One of two upright sides of a forklift's fork carriage, which rolls up and down in the mast.

- Datum: centre of the lower roller. The upper roller is 370 mm above it. Both stand on 50 mm pins on the outer face.
- A tilt shaft crosses 41 mm ahead and 445 mm up, in a bush of 58 mm outside diameter.
- Between the two sides run a 40 mm chain anchor plate (from 125 mm up) and a 20 mm tie (from 245 mm up). The anchor plate also has wings behind the sides, from 57 mm behind the datum.
- Loads with the goods off centre: 22 kN fore and aft on each roller, 21 kN on the shaft's seat.
- Mast rails leave 31 mm between the tilt frame and their flanges.
- The fork frame swings to within 74 mm ahead of the datum at the foot; above 400 mm there is 88 mm.
- 600 a year.

All the interfaces lie in one plane, so a flat plate does the job: 20 mm S355, laser-cut. It leaves 9 mm to the mast rail.

Most of it is a strip 114 mm wide, centred on the rollers. It ends 57 mm ahead of them, 17 mm short of the swinging fork frame. Only at the top does it widen forward, to 84 mm, to surround the shaft's bush with 14 mm of metal.

Bending is highest just under the anchor plate. There the lower roller's 22 kN, 125 mm further down, makes 2.75 kNm. The strip's section modulus is 43.3 cm³, which gives about 64 MPa.

The roller holes are 50.4 mm, so the pins slip in and are welded. The 58 mm seat is bored only after the carriage is welded. Otherwise the two bushes wouldn't line up and the shaft would bind. The straight rear edge rests against the anchor plate's wings.

The part in FreeCAD (millimetres):

```python
"""Carriage plate, drawn flat in the truck's own measures: x runs forward, y up.

The datum, the lower roller's centre, lies at (829, 175).
"""

import math

import FreeCAD as App
import Part
from FreeCAD import Vector

TILT_Y = 870
TILT_Z = 620
MAST_ROLLER = (101.2, 28, 33.7, 50, 13)
PLATE = 20
MAST_Y = 829
CARRIAGE_ROLLERS = (175, 545)
BUSH_D = 58


def outline(*corners):
    """A closed outline through corners (x, y) or (x, y, radius)."""
    points = [Vector(c[0], c[1], 0) for c in corners]
    bends = []  # where the outline enters, rounds and leaves each corner
    for i, c in enumerate(corners):
        p = points[i]
        if len(c) < 3:
            bends.append((p,))
            continue
        radius = c[2]
        back = (points[i - 1] - p).normalize()
        ahead = (points[(i + 1) % len(points)] - p).normalize()
        half = back.getAngle(ahead) / 2
        reach = radius / math.tan(half)
        middle = p + (back + ahead).normalize() * (radius / math.sin(half) - radius)
        bends.append((p + back * reach, middle, p + ahead * reach))
    edges = []
    for i, bend in enumerate(bends):
        edges.append(Part.LineSegment(bends[i - 1][-1], bend[0]).toShape())
        if len(bend) == 3:
            edges.append(Part.Arc(*bend).toShape())
    return Part.Face(Part.Wire(edges))


def plate(thickness, corners):
    return outline(*corners).extrude(Vector(0, 0, thickness))


def pierce(shape, diameter, points):
    """Holes right through a plate."""
    return shape.cut([Part.makeCylinder(diameter / 2, 300, Vector(x, y, -100)) for x, y in points])


side_plate = plate(PLATE, [(772, 135, 15), (886, 135, 15), (886, 560), (TILT_Y + 43, 590, 15), (TILT_Y + 43, TILT_Z + 43, 20), (772, TILT_Z + 43, 20)])
side_plate = pierce(side_plate, MAST_ROLLER[3] + 0.4, [(MAST_Y, z) for z in CARRIAGE_ROLLERS])
side_plate = pierce(side_plate, BUSH_D, [(TILT_Y, TILT_Z)])

result = side_plate
Part.show(result)
```
